Two of these, one on each side, hold a clip-on battery under a quadcopter and let it go when finger and thumb press them in, so 4,000 are needed a year. In mm from the body's middle, x outward and z up from the ground, the latch slides 2 inward in a pocket 16.7 wide, between rails at z = 16.7 and a lid at z = 22.1, with outer stops at x = 45.65 and a notch 14.5 wide to the outside; through lid openings at |y| = 2.75 to 7.15 it must catch the top of the airframe's floor, at z = 27, whose edge is at x = 43.2, flared to 43.65 at the floor's underside, with a rib at 44.5 behind it. A spring 4 across, 13.7 long in place, pushes it outward from x = 36.7 at z = 18.7; each latch carries 30 N at most, and the battery, which can be pushed up 0.6 past its place, must snap on without the keys being pressed.

It slides on plastic without grease and is flexed by nothing but its load, so it is moulded in acetal, which runs dry.

Two hooks, each 3.9 × 2 mm, rise through the lid. Their barbs reach x = 44.4, which gives 1.2 mm of hold on the floor, and the 2 mm stroke clears it with 0.8 mm to spare. With 15 N at a barb's very tip, 2.4 mm from the hook's middle, the stress is 15 × 2.4 / 2.6 + 15 / 7.8 = 16 MPa, low for acetal. Above the barb a ramp at 25° to the vertical pushes the latch aside when the battery is pressed on.

The key is 14 mm wide and 10 mm high, enough for a fingertip. Ears widen the body to 16.2 mm. They run on the rails and meet the stops, so the spring cannot push the latch out. The spring sits in a 4.5 mm bore, and the back is hollowed round it to walls of about 1.2 mm, and 2.3 mm at the ears. Bore and hollow open along the stroke, so the core forms both.

The model, in build123d:

```python
"""Latch."""

import math
from build123d import *

DRAFT = 1
SIDE = Plane.YZ
FLOOR = (25.5, 27)
FENCE_X = 35.5
RIB = 1.2
LATCH_X = (39.8, 45.6)
LATCH_HALF = 8.1
LATCH_Z = (17, 22.05)
KEY_HALF = 7
KEY_FACE = [(50, 11.9), (51.8, 17), (52.2, LATCH_Z[1])]
HOOK_Y, HOOK_X, BARB_TIP, BARB_LAND, BARB_RAMP, HOOK_TOP = (3, 6.9), (41, 43), 44.4, 0.35, 25, 29.8
SPRING_D = 4
SPRING_X = (36.7, 50.4)
SPRING_Z = 18.7


def block(x, y, z, draft=DRAFT, r=0):
    """A rib, pad or window: x and y hold at its root z[0], and it narrows toward z[1]."""
    wires = []
    for level, less in ((z[0], 0), (z[1], abs(z[1] - z[0]) * math.tan(math.radians(draft)))):
        wire = Wire.make_polygon([(x[i] + (less, -less)[i], y[j] + (less, -less)[j], level) for i, j in ((0, 0), (1, 0), (1, 1), (0, 1))])
        wires.append(wire.fillet_2d(r - less, wire.vertices()) if r else wire)
    return Solid.make_loft(wires, ruled=True)


def pin(at, d, z, draft=DRAFT):
    """A boss or a hole: d holds at its root z[0], and it narrows toward z[1]."""
    height, plane = abs(z[1] - z[0]), Plane((*at, z[0]), z_dir=(0, 0, z[1] - z[0]))
    if not draft:
        return Solid.make_cylinder(d / 2, height, plane)
    return Solid.make_cone(d / 2, d / 2 - height * math.tan(math.radians(draft)), height, plane)


def about(middle, size):
    return middle - size / 2, middle + size / 2


def key_profile(less=0):
    """All that lies behind a key's face, which follows the curve of the battery's case; less moves the face inward."""
    face = [(x - less, z) for x, z in KEY_FACE]
    with BuildPart() as room:
        with BuildSketch(Plane.XZ):
            with BuildLine():
                ThreePointArc(*face)
                Polyline(face[-1], (face[-1][0], HOOK_TOP), (FENCE_X, HOOK_TOP), (FENCE_X, 0), (face[0][0] - 4, 0), face[0])
            make_face()
        extrude(amount=2 * LATCH_HALF, both=True)
    return room.part


def latch_hollow(wall=RIB):
    """The hollow in a latch's back, round the tube that holds its spring."""
    tube, depth = SPRING_D + 0.4 + 2 * wall - 0.2, (HOOK_X[0], KEY_FACE[-1][0])
    room = SIDE * block(about(0, 2 * (KEY_HALF - wall)), (KEY_FACE[0][1] + wall, LATCH_Z[1] - wall), (LATCH_X[0] - 0.1, depth[1]), 0.6)
    return (room & key_profile(wall + 0.2)) - SIDE * block(about(0, tube), (SPRING_Z - tube / 2, LATCH_Z[1] + tube), (LATCH_X[0] - 0.2, depth[1]), -0.6, r=tube / 2 - 0.1)


barb = FLOOR[1]
ramp = BARB_TIP - (HOOK_TOP - barb - BARB_LAND) * math.tan(math.radians(BARB_RAMP))
with BuildPart() as latch:
    # The key, and the ears that run on the pocket's rails
    for x in (LATCH_X[0], KEY_FACE[-1][0] + 1):
        add(SIDE * block(about(0, 2 * KEY_HALF), (KEY_FACE[0][1], LATCH_Z[1]), (HOOK_X[0], x), 0.5, r=1.2))
    add(key_profile(), mode=Mode.INTERSECT)
    for x in LATCH_X:
        add(SIDE * block(about(0, 2 * LATCH_HALF), LATCH_Z, (HOOK_X[0], x), 0.5))
    for y in (HOOK_Y[1], -HOOK_Y[0]):
        with BuildSketch(Plane.XZ.offset(-y)):
            Polygon((HOOK_X[0], LATCH_Z[1] - 1), (HOOK_X[1], LATCH_Z[1] - 1), (HOOK_X[1], barb), (BARB_TIP, barb), (BARB_TIP, barb + BARB_LAND),
                    (ramp, HOOK_TOP), (HOOK_X[0], HOOK_TOP), align=None)
        extrude(amount=HOOK_Y[1] - HOOK_Y[0])
    chamfer(latch.edges().filter_by(Axis.X).group_by(Axis.Z)[-1], 0.5)
    add([latch_hollow(), SIDE * pin((0, SPRING_Z), SPRING_D + 0.5, (LATCH_X[0], SPRING_X[1]), 0.5)], mode=Mode.SUBTRACT)

result = latch.part
```
